Lower half of a robot's battery housing. Datum: middle of the underside; x lengthwise.

- Holds three lithium cells, 18.4 mm in diameter and 65 long, side by side at 19 mm pitch. They lie along x from −21 to 44, their axes 12 mm up. Nickel-plated steel strips 0.2 mm thick cover their ends.
- A protection board 18 × 52 mm lies flat, centred at x −33, its underside 7 mm up. It is fixed by two 2.2 mm tapping screws at y ±22.
- A lid meets this part 12 mm up. The lid has a rebate of 92.3 × 60.3 mm outline, 1.3 mm deep. The joint is permanent.
- A 3.5 mm lead leaves at the board's end, at joint height, in a grommet for a 5.5 mm hole.
- Hook-and-loop pads 25 × 40 mm stick underneath at x ±27.
- Room on the robot: x ±60 mm, y −31.5 to 32 mm.
- Carries 0.5 kg on the lid. Must be self-extinguishing to UL 94 V-0.
- 2,500 a year.

Cradles, bosses and a joint in one thin shell call for moulding. V-0 grade ABS meets the fire rule and welds well, which suits a joint that is never opened.

The shell is 94 × 62 mm with 1.8 mm walls, drafted from the joint down. Three ribs, 1.1 mm thick, are scooped to 18.8 mm across, so each cell has 0.2 mm around it for a bed of silicone. A fourth wall, 5.7 mm high with its top 7.5 mm up, ends the cell bay at x −21.4, leaving room for the strips, and keeps cells and board apart.

Two bosses hold the board at 7 mm, with 1.8 mm holes for the tapping screws. A tongue 1.2 mm high fits the lid's rebate with 0.05 mm a side and locates it for ultrasonic welding. A flat top alone would stop 0.1 mm short of the rebate's floor and have nothing to melt, so the lid couldn't be welded soundly. A pointed ridge 0.5 mm wide and 0.4 mm high therefore runs along the tongue's top. It meets the floor while the lid still stands 0.3 mm open, then melts, and its 0.11 mm² section fills the 0.09 mm² gap there. Tongue and ridge are interrupted for 9 mm at the lead, where half the grommet's hole is cut in the end wall. The underside is flat for the pads.

CAD program (FreeCAD, mm):

```python
"""Battery tray."""

import math
import FreeCAD as App
import Part
from FreeCAD import Vector

DRAFT = 1
BATTERY_L = 94
BATTERY_W = 62
BATTERY_H = 24
BATTERY_R = 4
BATTERY_EDGE = 1.5
BATTERY_WALL, TONGUE_H, RIB_T, RIB_H, RIBS_X = 1.8, 1.2, 1.1, 7.5, (-8, 12, 32)
RIDGE_W, RIDGE_H, RIDGE_DRAFT = 0.5, 0.4, 30  # the draft leaves a tip 0.04 wide
CELL_BAY = 18.8
CELL_PITCH = 19
CELL_X = -21
STRIP_T = 0.2
GUARD_X = -33
GUARD_Z = 7
GUARD_HOLES = [(0, 22), (0, -22)]
GROMMET_D = 5.5


def cone(at, d, start, end, draft=DRAFT):
    """A boss that is d across at start and narrows toward end."""
    tip = d / 2 - abs(end - start) * math.tan(math.radians(draft))
    return Part.makeCone(d / 2, tip, abs(end - start), Vector(*at, start), Vector(0, 0, end - start))


def rectangle(x0, y0, x1, y1, z, radius=0):
    """A closed wire at height z, with rounded corners if radius is given."""
    if not radius:
        return Part.makePolygon([Vector(x0, y0, z), Vector(x1, y0, z), Vector(x1, y1, z), Vector(x0, y1, z), Vector(x0, y0, z)])
    r, up = radius, Vector(0, 0, 1)
    return Part.Wire([
        Part.makeLine(Vector(x0 + r, y0, z), Vector(x1 - r, y0, z)),
        Part.makeCircle(r, Vector(x1 - r, y0 + r, z), up, 270, 360),
        Part.makeLine(Vector(x1, y0 + r, z), Vector(x1, y1 - r, z)),
        Part.makeCircle(r, Vector(x1 - r, y1 - r, z), up, 0, 90),
        Part.makeLine(Vector(x1 - r, y1, z), Vector(x0 + r, y1, z)),
        Part.makeCircle(r, Vector(x0 + r, y1 - r, z), up, 90, 180),
        Part.makeLine(Vector(x0, y1 - r, z), Vector(x0, y0 + r, z)),
        Part.makeCircle(r, Vector(x0 + r, y0 + r, z), up, 180, 270),
    ])


def block(x0, y0, x1, y1, start, end, draft=0, radius=0):
    """A rectangle at height start that narrows by draft on its way to end."""
    d = abs(end - start) * math.tan(math.radians(draft))
    first = rectangle(x0, y0, x1, y1, start, radius)
    last = rectangle(x0 + d, y0 + d, x1 - d, y1 - d, end, radius - d if radius else 0)
    return Part.makeLoft([first, last], True, True)


def battery_block(inset, start, end, draft=DRAFT):
    return block(inset - BATTERY_L / 2, inset - BATTERY_W / 2, BATTERY_L / 2 - inset, BATTERY_W / 2 - inset, start, end, draft, BATTERY_R - inset)


def battery_ribs():
    """The cells' cradles and the wall that ends them."""
    cells = [
        Part.makeCylinder(CELL_BAY / 2, BATTERY_L, Vector(-BATTERY_L / 2, k * CELL_PITCH, BATTERY_H / 2), Vector(1, 0, 0))
        for k in (-1, 0, 1)
    ]
    ribs = []
    for x in RIBS_X:
        rib = block(x - RIB_T / 2, 0.8 - BATTERY_W / 2, x + RIB_T / 2, BATTERY_W / 2 - 0.8, BATTERY_WALL, RIB_H, DRAFT)
        ribs.append(rib.cut(cells))
    end = CELL_X - STRIP_T - 0.2
    ribs.append(block(end - RIB_T, 0.8 - BATTERY_W / 2, end, BATTERY_W / 2 - 0.8, BATTERY_WALL, RIB_H, DRAFT))
    return ribs


def grommet_hole():
    return Part.makeCylinder(GROMMET_D / 2, 4, Vector(-BATTERY_L / 2 - 1, 0, BATTERY_H / 2), Vector(1, 0, 0))


def weld_ridge():
    """Runs along the middle of the tongue's top, and melts to weld the lid on."""
    foot, middle = BATTERY_H / 2 + TONGUE_H, 0.75 * BATTERY_WALL
    ridge = battery_block(middle - RIDGE_W / 2, foot, foot + RIDGE_H, RIDGE_DRAFT)
    return ridge.cut(battery_block(middle + RIDGE_W / 2, foot, foot + RIDGE_H, -RIDGE_DRAFT))


seam = BATTERY_H / 2
tongue_top = seam + TONGUE_H

# Outside of the shell, with the tongue on top
tray = battery_block(0, seam, 0)
tray = tray.makeChamfer(BATTERY_EDGE, [e for e in tray.Edges if abs(e.CenterOfMass.z) < 0.01])
tray = tray.fuse(battery_block(BATTERY_WALL / 2, seam, tongue_top))

# One drafted cavity runs from the tongue's top to the floor
cavity_inset = BATTERY_WALL - TONGUE_H * math.tan(math.radians(DRAFT))
tray = tray.cut(battery_block(cavity_inset, tongue_top, BATTERY_WALL))
floor_edges = [e for e in tray.Edges if abs(e.CenterOfMass.z - BATTERY_WALL) < 0.1]
tray = tray.makeFillet(BATTERY_WALL / 2, floor_edges)

tray = tray.fuse(weld_ridge())
tray = tray.cut(block(-BATTERY_L / 2, -4.5, -BATTERY_L / 2 + 3, 4.5, seam, tongue_top + RIDGE_H))
tray = tray.fuse(battery_ribs()).removeSplitter()
tray = tray.fuse([cone((GUARD_X + x, y), 4.8, BATTERY_WALL, GUARD_Z) for x, y in GUARD_HOLES])
tray = tray.cut([cone((GUARD_X + x, y), 1.8, GUARD_Z, 1.2, 0.5) for x, y in GUARD_HOLES])
tray = tray.cut(grommet_hole())

result = tray.removeSplitter()
Part.show(result)
```
